Design the rung for a fixed ladder at the rear of a stocker crane, by which a fitter climbs to platforms about 2 m up; a ladder has nine at 240 mm pitch, so 60 cranes a year take 540. It spans two upright box tubes of aluminium 6063, 38.1 mm deep, whose inner faces are 291.2 mm apart and have a 4 mm vent hole at each rung's axis, and cabinet lids stand 92 mm in front of that axis behind five of the rungs. A fitter with tools puts 1,000 N on the middle of a rung; the customer asks for ISO 14122-4, which both the width between the uprights and the foot room already miss.

Foot room is the scarce thing here, so the rung should be slim. A round tube of 25.4 mm leaves 79 mm to the cabinet lids, and every extra millimetre of radius would come off that. The rung can't cure the ladder's short width, which the uprights set.

With a 3.2 mm wall the tube has a section modulus of 1,105 mm³. Held at both ends, it sees 1,000 N x 291 mm / 8 = 36 N m, or 33 MPa, at the welds. Welding softens 6063-T6 there to roughly 65 MPa, so about half is left. Even if the ends gave way a little, the middle of a plain tube would see at most 66 MPa, in metal at full temper.

The tube is sawn square to 291.2 mm and welded between the uprights, in the same alloy as theirs. Their faces are 6 mm wider than the rung on each side, which gives the fillet weld a seat all round. The open ends vent into the uprights.

ISO 14122-4 also wants a slip-resistant surface, and a boot can slide off a smooth tube. So the middle 250 mm has a straight knurl: 50 grooves cut 0.5 mm deep along the tube, whose edges lie across the way in which a boot slides off. The flat lands between them are kinder to hands than the points of a diamond knurl. About 20 mm is left plain at each end for the welds. Even reckoned as 0.5 mm turned off all round, the knurl leaves 902 mm³, and the middle would see at most 81 MPa, still in metal at full temper.

The model, in build123d:

```python
"""Ladder rung."""

from build123d import *

STILE = (25.4, 38.1, 3.2)
RUNG_D = 25.4
KNURL_LENGTH, KNURL_GROOVES = 250, 50  # against slipping; the ends stay plain for the welds
KNURL_GROOVE = [(-0.5, 0), (0.2, -0.7), (0.2, 0.7)]  # from the tube's skin
LADDER_BRACKET = (353, 88.9, 312)
LADDER_FLAT = 4
RIVET_HEAD = (15, 1.5)
STILE_X = LADDER_BRACKET[0] / 2 - LADDER_FLAT - RIVET_HEAD[1] - STILE[0] / 2


def mid(pair):
    return (pair[0] + pair[1]) / 2


def span(pair):
    return abs(pair[1] - pair[0])


def about(size, centre=0):
    return centre - size / 2, centre + size / 2


CUT = Mode.SUBTRACT


def rod(d, heights, at=((0, 0),), mode=Mode.ADD, plane=Plane.XY):
    with Locations(*(plane.location * Pos(p[0], p[1], mid(heights)) for p in at)):
        Cylinder(d / 2, span(heights), mode=mode)


def bore(d, heights, at=((0, 0),), plane=Plane.XY):
    rod(d, heights, at, CUT, plane)


with BuildPart() as part:
    rod(RUNG_D, about(2 * STILE_X - STILE[0]))
    bore(RUNG_D - 2 * STILE[2], about(2 * STILE_X))
    with BuildSketch(Plane.XY.offset(-KNURL_LENGTH / 2)):
        with PolarLocations(RUNG_D / 2, KNURL_GROOVES):
            Polygon(*KNURL_GROOVE, align=None)
    extrude(amount=KNURL_LENGTH, mode=CUT)

result = part.part
```
